Shoulder and elbow of a harvesting robot each need a body that holds motor and reducer and carries the upper arm. 80 a year. The joint's axis is z; the arm's axis crosses it at z 0, along x.

- Reducer: 110 mm ring at z -56 to -36, 12 M4 on a 102 mm circle; 84 mm pilot up to z -24.
- Front rotor bearing: 25 x 37 x 7 mm, from z -22.
- Motor: 76 mm laminations at z -10.5 to 14.5; the winding, 2 mm smaller in radius, runs from z -15 to 19 and must hang free.
- Bearing plate: 100 mm, seated at z 20, held by three M3 on an 88 mm circle, at 48, 160 and -72 degrees from +x. The studs of seven M3 standoffs end level with its underside and need 1 mm of room: three on the same circle, at 35, 180 and -35 degrees, and four at x -29, y ±28 and x 22, y ±38.
- Output side: the next part's rim turns at z -61.5. A felt ring, 111 x 115.4 mm and 0.7 mm thick, is glued to the housing's end at z -61 and shuts the gap.
- Arm flange: 116 mm, at x 66, 12 M4 on a 106 mm circle, two 5 mm dowels on 70 mm, 43.9 mm spigot.
- Cap: on a plane through z 46.3 that rises 13 degrees toward +x.
- A plugged cable passes from the arm to the space under the cap.
- Peak torque 157 N m; IP54.

Everything inside must line up on one axis, so the housing is a single piece with stepped bores. Sand-cast A356 gives barrel, side boss and the 14 mm blend between them without an expensive die. Bores, seam, side flange and the end at z -61 are then milled.

The barrel is 116 mm across, like the arm's flange. Round the reducer's ring 2.5 mm of wall remains. The laminations stand on a ledge at z -10.5, and a 74 mm bore below leaves the winding 1 mm free.

At the side flange, twelve M4 screws share the peak: 4 x 157 / (12 x 0.106) = 494 N on the one that is pulled hardest, in threads 8 mm deep.

A 44 mm opening takes the flange's spigot and the cable; a slot leads the plug on up to the cap. This opening comes within 1.5 mm of the reducer's greased bore, the thinnest wall round the grease, which must be checked for leaks.

The model, in FreeCAD:

```python
"""Arm housing."""

import math
import FreeCAD as App
import Part
from FreeCAD import Vector

PITCH = {2.5: 0.45, 3: 0.5, 4: 0.7, 5: 0.8, 6: 1, 8: 1.25, 10: 1.5, 12: 1.75}
CORE = {2.5: 2.05, 3: 2.5, 4: 3.3, 5: 4.2, 6: 5, 8: 6.8, 10: 8.5, 12: 10.2}
CLEAR = {2.5: 2.9, 3: 3.4, 4: 4.5, 5: 5.5, 6: 6.6, 8: 9, 10: 11}
GLUE_GAP = 0.06
FREE_BORE = 0.02


def ring(radius, count, start=0):
    return [(radius * math.cos(a), radius * math.sin(a)) for a in (math.radians(start + 360 * k / count) for k in range(count))]


def grid(xs, ys):
    return [(x, y) for x in xs for y in ys]


def both(value, about=0):
    return (about - value, about + value)


SEAM_SLOPE = 13
BLEND_R = 14

r, side, taper, seam, top, end = 58, 66, -4, 46.3, 70, -61
way, slot = 44, (52, 22)
side_screws, side_dowels = ring(53, 12, 15), ring(35, 2)
pillars = grid((-29,), both(28)) + grid((22,), both(38))
ring_d, ring_z, ring_screw, ring_screws = 110, (-56, -36), (4, 30), ring(51, 12, 15)
pilot_d, web = 84, (-23.5, -16)
bearing, rotor, stator = (25, 37, 7), (28, 45, 25), (76, 34)
plate_t, plate_d = 6, 100
post_r, post_angle, bolt_angles = 44, 35, (48, 160, -72)

WINDING_GAP = 1
BEARING_LIP = 1.5
STUD_L = 6
stator_z = web[1] + WINDING_GAP
stack_z = both(rotor[2] / 2, stator_z + stator[1] / 2)
bearing_z = web[0] + BEARING_LIP
plate_z = stator_z + stator[1] + WINDING_GAP
post_spots, plate_bolts = ([ring(post_r, 1, angle)[0] for angle in angles] for angles in ((post_angle, 180, -post_angle), bolt_angles))
way_x = stator[0] / 2 + 3


def above(z):
    """A face that looks up at z; holes are sunk against the way that a face looks."""
    return App.Placement(Vector(0, 0, z), App.Rotation())


def beneath(z, spots):
    """Places on the face that looks down at z, for spots given as seen from above."""
    return [App.Placement(Vector(x, y, z), App.Rotation(Vector(0, 1, 0), 180)) for x, y in spots]


def on(face, spots):
    return [face * App.Placement(Vector(x, y, 0), App.Rotation()) for x, y in spots]


def east(x):
    """The face that looks along +X; its spots are (y, z)."""
    return App.Placement(Vector(x, 0, 0), App.Rotation(Vector(1, 1, 1), 120))


def drill(shape, places, d, depth):
    hole = Part.makeCylinder(d / 2, depth, Vector(0, 0, -depth))
    return shape.cut([hole.transformed(place.toMatrix()) for place in places])


def drill_blind(shape, places, d, depth):
    """A hole with the point of its twist drill."""
    shape = drill(shape, places, d, depth)
    point_l = (d / 2 - 0.1) / math.tan(math.radians(118 / 2))
    point = Part.makeCone(0.1, d / 2, point_l, Vector(0, 0, -depth - point_l))
    return shape.cut([point.transformed(place.toMatrix()) for place in places])


def tap(shape, places, d, depth):
    """A blind thread, with the tap drill's hole three pitches deeper."""
    shape = drill(shape, places, d, depth)
    return drill(shape, places, CORE[d], depth + 3 * PITCH[d])


def disc(d, z0, z1):
    return Part.makeCylinder(d / 2, z1 - z0, Vector(0, 0, z0))


def block(xs, ys, zs, corner=0):
    """A box between the given bounds, its upright edges rounded by corner."""
    box = Part.makeBox(xs[1] - xs[0], ys[1] - ys[0], zs[1] - zs[0], Vector(xs[0], ys[0], zs[0]))
    if corner:
        box = box.makeFillet(corner, [e for e in box.Edges if e.BoundBox.ZLength > 1])
    return box


def housing_form():
    """The casting's outside: the barrel, and the side boss blended into it."""
    mouth = r - 0.2
    root = r - 0.4 + taper
    boss = Part.makeCone(root, root + (mouth - root) * (side + 20) / side, side + 20)
    boss.Placement = east(0) * App.Placement(Vector(), App.Rotation(Vector(0, 0, 1), 90))
    form = disc(2 * r, end - 20, top + 20).fuse(boss)
    form = form.makeFillet(BLEND_R, [e for e in form.Edges if isinstance(e.Curve, Part.BSplineCurve)])
    return form.common(block((-2 * r, side), both(2 * r), (end, top)))


def housing_bores():
    """Diameter, bottom and top of each step of the main bore. The stator's laminations stand on a ledge, its winding hangs free."""
    return [(ring_d + 1, end, ring_z[1]), (pilot_d, ring_z[1], web[0]), (bearing[1] - 4, web[0], bearing_z), (bearing[1] + FREE_BORE, bearing_z, web[1]),
            (stator[0] - 2, web[1], stack_z[0]), (stator[0] + GLUE_GAP, stack_z[0], plate_z), (plate_d, plate_z, top)]


housing = housing_form()
over_seam = block(both(4 * r), both(4 * r), (0, 4 * r))
over_seam.Placement = App.Placement(Vector(0, 0, seam), App.Rotation(Vector(0, 1, 0), -SEAM_SLOPE))
housing = housing.cut(over_seam)
for d, bottom, upper in housing_bores():
    housing = housing.cut(disc(d, bottom, upper))
housing = tap(housing, beneath(ring_z[1], ring_screws), ring_screw[0], ring_screw[1] - ring_z[1] + ring_z[0] + 1)
housing = tap(housing, on(above(plate_z), plate_bolts), 3, 7)
housing = drill_blind(housing, on(above(plate_z), post_spots + pillars), CLEAR[3], STUD_L - plate_t + 1)  # room for the standoffs' studs
housing = housing.cut(block((way_x, slot[0]), both(slot[1] / 2), (plate_z - 2, top), 5.2))  # the through cable's plug passes here
housing = housing.cut(disc(way, way_x, side + 30).transformed(east(0).toMatrix()))
housing = tap(housing, on(east(side), side_screws), 4, 8)
housing = drill(housing, on(east(side), side_dowels), 5, 6)

result = housing
Part.show(result)
```
